This cup carries a sewing machine's lower bobbin, a latch and a thread brake. Datum: axis and open rim (z 0); needle at −y; angles from +x. Millimetres.

- Bobbin 21.2 × 9.2, bore 6, turns freely. Basket bore 22.7, 5 high. Pin 3.97, shoulder at z 1.9.
- Latch plate 8.85 × 0.8, edges bevelled 60°, underside z 10.7, slides 1.4 along +x, 2.2 for fitting. Its 2.5 wide nose hangs to z 7.3 at −x; a 2.4 screw head hangs below x −6.6.
- Lever ears 0.6 square, 4.7 across, turn at x 6.2, z 10.3; heel 2.8 wide.
- Spring 1.75 across, x −5 to 5, y 5.8, z 11; the plate's lug reaches y 7.
- Leaf screws M1.4 × 0.2, radius 12: 82°, z 8.5; 50°, z 8.1. Thread 0.3, pinched at 3°; leaf prong enters at −6°, z 6.2.
- Needle opening 12, rim gap 4.5.
- Rim pinch 30 N; 100,000 yearly.

Bobbin and basket leave 0.75 mm of radius, so the skirt is about 0.5 mm thick, and a 5.85 mm post guides the bobbin instead. A collar gives it 0.25 mm of end float.

So thin a wall cannot hold M1.4 threads. A pad above the basket wall thickens it to 1.3 mm; its foot slopes at 45° from the parting line.

Milling this from bar would turn most of the steel into chips, so a case-hardening moulding grade like 16MnCr5, such as MIM-8620, is injection moulded near to shape, with 0.25° of draft. The dovetail, needle opening, slit and holes are cut. Carbonitriding hardens the skin against thread wear; then the 4.0 mm bore is ground for the pin.

The dovetail, 9.2 mm wide at its floor, guides the latch without a cover. Blind seats take the lever's ears, and the spring pocket is open toward the nose. The thread's entry and exit holes are rounded R0.2, and a V mouth leads into the 0.4 mm slit.

CAD program (FreeCAD, mm):

```python
"""Body."""

import FreeCAD as App
import Part
from FreeCAD import Vector
from math import acos, atan2, cos, degrees, radians, sin, tan

BOBBIN_W, BOBBIN_BORE, END_FLOAT = 9.2, 6.0, 0.25  # style L bobbin
SKIRT_R, HEIGHT, DRAFT = 11.3, 12.7, 0.25  # the skirt fits the hook's basket
LEAN = tan(radians(DRAFT))
CUP_R, CUP_DEPTH, CUP_FILLET = 10.75, 9.55, 0.25  # clear of the bobbin's flanges
COLLAR_D, COLLAR_Z = 7.6, BOBBIN_W + END_FLOAT  # keeps the bobbin off the floor
POST_D, POST_END = BOBBIN_BORE - 0.15, 1.9
BORE_D = 4.0  # slides on the basket pin: 3.97, with a neck of 2.8 at most
LEAD_IN, RIM_CHAMFER = 0.3, 0.1  # on the post's end and in its bore; on both edges of the rim
EDGE_R = 0.15  # polished edges, over which the needle thread slips
DOME_Y, CROWN_R, DOME_R = 1.3, 4.1, 15.5  # the dome lies off centre, low on the needle's side
SHOULDER_R = 0.3
NEEDLE_Y, NEEDLE_FLAT, NEEDLE_R = -6.1, 4.2, 5.0
NEEDLE_Z, NEEDLE_FILLET = 8.2, 1.0
GAP_W, GAP_TOP, GAP_FLARE, GAP_CORNER = 5.2, 6.4, 5.1, 1.0
FLOOR_Z, CHANNEL_W, DOVETAIL_W, DOVETAIL_ANGLE = 10.7, 7.3, 9.2, 60
LIP_Z = FLOOR_Z + (DOVETAIL_W - CHANNEL_W) / 2 * tan(radians(DOVETAIL_ANGLE))
STEP_X, STEP_FROM, STEP_Y, STEP_RISE = -6.4, 3.0, 7.2, 35
STEP_Z = FLOOR_Z - 0.15  # the moulded step lies under the milled floor, clear of the slide
NOTCH_W, NOTCH_Z = 3.0, 7.0  # for the nose and the stop screw's head
SEAT_L, SEAT_W, SEAT_DEEP, HEEL_WINDOW_L = 1.0, 5.0, 0.85, 2.2  # blind seats for the lever's ears, window for its heel
POCKET_D, POCKET_Y, POCKET_Z, POCKET_END = 1.85, 5.8, 11.0, 5.0  # for the latch spring
LUG_SLOT_H, LUG_SLOT_END = 1.15, -2.2
PAD_ANGLE, PAD_FACE, PAD_R, PAD_BLEND = 50, 12.05, 6.0, 1.0  # a swelling of the skirt that takes the leaf's screws
PAD_Z, PAD_DROP, PAD_RELIEF = 6.3, 0.3, 0.2  # its foot; its roof under the dome; the tension screw's travel
LAND_EDGE, LAND_END, LAND_FALL, LAND_FLARE = 1.0, 1.5, 12, 45  # flat under the fixing screw, and its flanks' angles
ENTRY_ANGLE, ENTRY_Z, ENTRY_D = 11.5, 7.6, 1.4  # thread entry
EXIT_ANGLE, EXIT_Z, EXIT_D = -6, 6.2, 2.1  # takes the leaf's prong
EYE_R = 0.2  # both holes are rounded and cord-polished, inside and outside
SLIT_W, SLIT_LEAN, MOUTH_W, MOUTH_H = 0.4, 22, 1.6, 1.3
THREAD = 1.4
STOP_SCREW = (2.4, 2.2, 0.8)  # head, bearing face, length; only keeps the slide from being pushed as far as for fitting
FIXING_ANGLE, FIXING_Z, TENSION_Z = 32, 8.5, 8.1  # in line with the pinch, so that the leaf doesn't twist
STOP_X = -6.6
STOP_GAP = 0.25
SLIDE_T = 0.8
CORNER_R = 0.4
HEEL_SLOT_W = 3.4
LEVER_T = 0.6
HEEL_X = 5.0
HEEL_R = 0.91
OPENING, LEVER_PLAY = 70, 0.1
LEVER_Z = FLOOR_Z + SLIDE_T + LEVER_PLAY
PIVOT_X, PIVOT_Z = HEEL_X + HEEL_R + LEVER_T / 2, FLOOR_Z - SEAT_DEEP / 2
STROKE = (PIVOT_X - HEEL_X) * (1 - cos(radians(OPENING))) + (LEVER_Z - HEEL_R - PIVOT_Z) * sin(radians(OPENING))
ARCH_R = 6.5
CREST_L = 2.4
CREST = PAD_FACE + PAD_RELIEF
LAND_FACE = (CREST - ARCH_R) * cos(radians(FIXING_ANGLE)) + CREST_L / 2 * sin(radians(FIXING_ANGLE)) + ARCH_R
FAR = 30
UP = Vector(0, 0, 1)


def toward(angle):
    """The level direction at that angle."""
    return Vector(cos(radians(angle)), sin(radians(angle)), 0)


def radial(angle, z, reach):
    """A placement that faces outward at that angle, so far from the body's axis."""
    return App.Placement(toward(angle) * reach + UP * z, App.Rotation(angle + 90, 0, 90))


def prism(points, direction):
    """The polygon through these points, extruded."""
    return Part.Face(Part.makePolygon(points + points[:1])).extrude(direction)


def turned(profile):
    """A profile of radii and heights, revolved from the needle's side round the body's axis."""
    points = [Vector(0, -r, z) for r, z in profile]
    return Part.Face(Part.makePolygon(points + points[:1])).revolve(Vector(0, 0, 0), UP, 360)


def spring_pocket():
    """The room for the latch spring and the slide's lug, open toward the nose."""
    spring = Part.makeCylinder(POCKET_D / 2, FAR, Vector(POCKET_END, POCKET_Y, POCKET_Z), Vector(-1, 0, 0))
    lug_slot = Part.makeBox(FAR, STEP_Y - STEP_FROM, LUG_SLOT_H, Vector(LUG_SLOT_END - FAR, STEP_FROM, STEP_Z))
    return lug_slot.fuse(spring)


def under_pad():
    """All that lies under the pad's sloping foot."""
    return turned([(0, -FAR), (FAR, -FAR), (FAR, PAD_Z + 1), (SKIRT_R + 1, PAD_Z + 1), (SKIRT_R, PAD_Z), (0, PAD_Z)])


def domed(blank, drop=0):
    """The blank cut off at the dome, or at so far below it, with a rounded shoulder."""
    top = HEIGHT - drop
    bend = [
        Vector(-CROWN_R - DOME_R * sin(radians(a)), DOME_Y, top - DOME_R * (1 - cos(radians(a))))
        for a in (0, 22.5, 45)
    ]
    sides = Part.makePolygon([
        bend[2],
        Vector(bend[2].x, DOME_Y, -1),
        Vector(0, DOME_Y, -1),
        Vector(0, DOME_Y, top),
        bend[0],
    ])
    profile = Part.Wire([Part.Arc(*bend).toShape()] + sides.Edges)
    dome = Part.Face(profile).revolve(Vector(0, DOME_Y, 0), UP, 360)
    cut_off = blank.common(dome)
    shoulder = [
        e for e in cut_off.Edges
        if e.BoundBox.ZMin > PAD_Z + 1 and not isinstance(e.Curve, Part.Circle)
    ]
    return cut_off.makeFillet(SHOULDER_R, shoulder)


def make_pad():
    """The pad's drafted blank: it follows the leaf, and has a land for the fixing screw."""
    fall, flare = FIXING_ANGLE - LAND_FALL, FIXING_ANGLE + LAND_FLARE  # where the land's flanks face
    cup_reach, crest_reach = CUP_R + PAD_BLEND, PAD_R + PAD_BLEND

    # Centres of the crest's ends and of the land's rounded corners
    crest_low = Vector(PAD_FACE - PAD_R, -CREST_L / 2, 0)
    crest_high = Vector(PAD_FACE - PAD_R, CREST_L / 2, 0)
    land, along = toward(FIXING_ANGLE) * (LAND_FACE - PAD_BLEND), toward(FIXING_ANGLE + 90)
    land_low = land + along * (PAD_BLEND * tan(radians(LAND_FALL / 2)) - LAND_EDGE)
    land_high = land + along * (LAND_END - PAD_BLEND * tan(radians(LAND_FLARE / 2)))

    # Hollow blends: from cup to crest, from crest to land, from land to cup
    offset = crest_low.Length
    cup_end = degrees(
        atan2(crest_low.y, crest_low.x)
        - acos((offset**2 + cup_reach**2 - crest_reach**2) / (2 * offset * cup_reach))
    )
    blend_low = toward(cup_end) * cup_reach
    crest_start = degrees(atan2(blend_low.y - crest_low.y, blend_low.x - crest_low.x))
    crest_end = fall + degrees(acos(((land_low - crest_high).dot(toward(fall)) + 2 * PAD_BLEND) / crest_reach))
    blend_mid = crest_high + toward(crest_end) * crest_reach
    cup_start = flare - degrees(acos((land_high.dot(toward(flare)) + 2 * PAD_BLEND) / cup_reach))
    blend_high = toward(cup_start) * cup_reach

    # Centre, radius (negative if hollow), and where the outline faces at either end
    arcs = (
        (Vector(0, 0, 0), CUP_R, cup_start, cup_end + 360),
        (blend_low, -PAD_BLEND, cup_end, crest_start),
        (crest_low, PAD_R, crest_start, 0),
        (crest_high, PAD_R, 0, crest_end),
        (blend_mid, -PAD_BLEND, crest_end, fall),
        (land_low, PAD_BLEND, fall, FIXING_ANGLE),
        (land_high, PAD_BLEND, FIXING_ANGLE, flare),
        (blend_high, -PAD_BLEND, flare, cup_start),
    )

    def outline(rise):
        edges, last = [], None
        for centre, radius, start, end in arcs:
            points = [
                centre + toward(a) * (radius - rise * LEAN) + UP * (PAD_Z + rise)
                for a in (start, (start + end) / 2, end)
            ]
            if last is not None and (points[0] - last).Length > 1e-6:
                edges.append(Part.LineSegment(last, points[0]).toShape())
            edges.append(Part.Arc(*points).toShape())
            last = points[2]
        return Part.Wire(edges)

    blank = Part.makeLoft([outline(0), outline(HEIGHT)], True, True)
    return blank.rotated(Vector(0, 0, 0), UP, PAD_ANGLE)


def make_cup():
    """The body without its bore, channel, needle opening, slit and drilled holes."""
    # Pad, closed end and skirt
    foot = SKIRT_R - PAD_Z * LEAN
    skirt = turned([
        (0, 0),
        (foot - RIM_CHAMFER, 0),
        (foot + RIM_CHAMFER * LEAN, RIM_CHAMFER),
        (SKIRT_R, PAD_Z),
        (SKIRT_R - HEIGHT * LEAN, PAD_Z + HEIGHT),
        (0, PAD_Z + HEIGHT),
    ])
    cup = domed(make_pad(), PAD_DROP).cut(under_pad()).fuse(domed(skirt))

    # Room for the bobbin, round the post and its thrust collar
    rim, tip = CUP_R + (CUP_DEPTH - RIM_CHAMFER) * LEAN, POST_D / 2 - (COLLAR_Z - POST_END) * LEAN
    room = turned([
        (0, -1),
        (rim + RIM_CHAMFER + 1, -1),
        (rim, RIM_CHAMFER),
        (CUP_R, CUP_DEPTH),
        (COLLAR_D / 2, CUP_DEPTH),
        (COLLAR_D / 2, COLLAR_Z),
        (POST_D / 2, COLLAR_Z),
        (tip, POST_END),
        (BORE_D / 2 + LEAD_IN, POST_END),
        (BORE_D / 2 - LEAD_IN, POST_END + 2 * LEAD_IN),
        (0, POST_END + 2 * LEAD_IN),
    ])
    for r, z, fillet in ((CUP_R, CUP_DEPTH, CUP_FILLET), (tip, POST_END, LEAD_IN)):
        corner = Vector(0, -r, z)
        circles = [e for e in room.Edges if len(e.Vertexes) == 1 and (e.Vertexes[0].Point - corner).Length < 1e-4]
        room = room.makeFillet(fillet, circles)
    cup = cup.cut(room)

    # Mouth of the thread slit
    mouth_x = ENTRY_Z * tan(radians(SLIT_LEAN))
    mouth = prism(
        [
            Vector(mouth_x - MOUTH_W / 2, -ENTRY_Z, 0),
            Vector(mouth_x + MOUTH_W / 2, -ENTRY_Z, 0),
            Vector(mouth_x - MOUTH_H * tan(radians(SLIT_LEAN)), MOUTH_H - ENTRY_Z, 0),
        ],
        Vector(0, 0, 2),
    )
    mouth.Placement = radial(ENTRY_ANGLE, ENTRY_Z, CUP_R - 1)
    cup = cup.cut(mouth)

    # Rim gap, which flares toward the needle opening
    half = [(GAP_FLARE, -1), (GAP_FLARE, 0), (GAP_W / 2, 0), (GAP_W / 2, GAP_TOP), (GAP_FLARE, NEEDLE_Z)]
    gap = prism(
        [Vector(x, NEEDLE_Y, z) for x, z in half] + [Vector(-x, NEEDLE_Y, z) for x, z in reversed(half)],
        Vector(0, -SKIRT_R, 0),
    )
    corners = [
        e for e in gap.Edges
        if e.BoundBox.YLength > 1 and abs(e.CenterOfMass.z) < 0.01 and abs(e.CenterOfMass.x) < GAP_FLARE - 0.01
    ]
    cup = cup.cut(gap.makeFillet(GAP_CORNER, corners))

    # Step in the rear cheek, which lets in the spring and the slide's lug
    step = prism(
        [
            Vector(STEP_X, STEP_FROM, STEP_Z),
            Vector(STEP_X, STEP_Y, STEP_Z),
            Vector(STEP_X, STEP_Y + FAR, STEP_Z + FAR * tan(radians(STEP_RISE))),
            Vector(STEP_X, STEP_FROM, FAR),
        ],
        Vector(-FAR, 0, 0),
    )
    cup = cup.cut(step)
    above = Vector(STEP_X, (STEP_FROM + STEP_Y) / 2, HEIGHT)
    edge = min(cup.Edges, key=lambda e: (e.CenterOfMass - above).Length)
    cup = cup.makeFillet(EDGE_R, [edge]).cut(spring_pocket())

    # Notch for the nose and the stop screw, window for the heel with a seat for each ear
    notch_end = STOP_X + STOP_SCREW[0] / 2 + STROKE + STOP_GAP
    notch = Part.makeBox(SKIRT_R, NOTCH_W, HEIGHT, Vector(notch_end - SKIRT_R, -NOTCH_W / 2, NOTCH_Z))
    notch = notch.makeFillet(CORNER_R, [e for e in notch.Edges if e.BoundBox.ZLength > 1])
    seat_x = PIVOT_X - SEAT_DEEP / 2
    window = Part.makeBox(HEEL_WINDOW_L, HEEL_SLOT_W, HEIGHT, Vector(seat_x, -HEEL_SLOT_W / 2, NOTCH_Z))
    seats = Part.makeBox(SEAT_L, SEAT_W, HEIGHT, Vector(seat_x, -SEAT_W / 2, FLOOR_Z - SEAT_DEEP))
    return cup.cut(notch).cut(window).cut(seats)


def needle_opening():
    width = NEEDLE_FLAT + 2 * NEEDLE_R
    opening = Part.makeBox(width, SKIRT_R, HEIGHT, Vector(-width / 2, NEEDLE_Y - SKIRT_R, NEEDLE_Z))
    corners = [e for e in opening.Edges if e.BoundBox.ZLength > 1 and e.CenterOfMass.y > NEEDLE_Y - 0.01]
    opening = opening.makeFillet(NEEDLE_R, corners)
    return opening.makeFillet(NEEDLE_FILLET, [e for e in opening.Edges if e.BoundBox.ZMax < NEEDLE_Z + 0.01])


body = make_cup().cut(needle_opening())
body = body.cut(Part.makeCylinder(BORE_D / 2, 2 * FAR, Vector(0, 0, -FAR)))

# Dovetail channel
channel = prism(
    [
        Vector(-FAR, -DOVETAIL_W / 2, FLOOR_Z),
        Vector(-FAR, DOVETAIL_W / 2, FLOOR_Z),
        Vector(-FAR, CHANNEL_W / 2, LIP_Z),
        Vector(-FAR, CHANNEL_W / 2, FAR),
        Vector(-FAR, -CHANNEL_W / 2, FAR),
        Vector(-FAR, -CHANNEL_W / 2, LIP_Z),
    ],
    Vector(2 * FAR, 0, 0),
)
body = body.cut(channel).removeSplitter()

# Thread path: entry hole, exit hole, slit
for angle, z, diameter in ((ENTRY_ANGLE, ENTRY_Z, ENTRY_D), (EXIT_ANGLE, EXIT_Z, EXIT_D)):
    place = radial(angle, z, SKIRT_R)
    centre = place.Base
    eye = Part.makeCylinder(diameter / 2, 2, Vector(0, 0, -1))
    # The cylinder's seam points down the slit
    eye.Placement = place.multiply(App.Placement(Vector(0, 0, 0), App.Rotation(UP, SLIT_LEAN - 90)))
    body = body.cut(eye)
    body = body.makeFillet(EYE_R, [e for e in body.Edges if (e.CenterOfMass - centre).Length < diameter / 2])
slit = Part.makeBox(SLIT_W, HEIGHT, 2, Vector(-SLIT_W / 2, -HEIGHT, 0))
slit.Placement = radial(ENTRY_ANGLE, ENTRY_Z, CUP_R - 1).multiply(
    App.Placement(Vector(0, 0, 0), App.Rotation(UP, SLIT_LEAN))
)
body = body.cut(slit)

# Tapped holes
for angle, z, face in ((PAD_ANGLE + FIXING_ANGLE, FIXING_Z, LAND_FACE), (PAD_ANGLE, TENSION_Z, PAD_FACE)):
    hole = Part.makeCylinder(THREAD / 2, 2, Vector(0, 0, -2))
    hole.Placement = radial(angle, z, face)
    body = body.cut(hole)

result = body
Part.show(result)
```
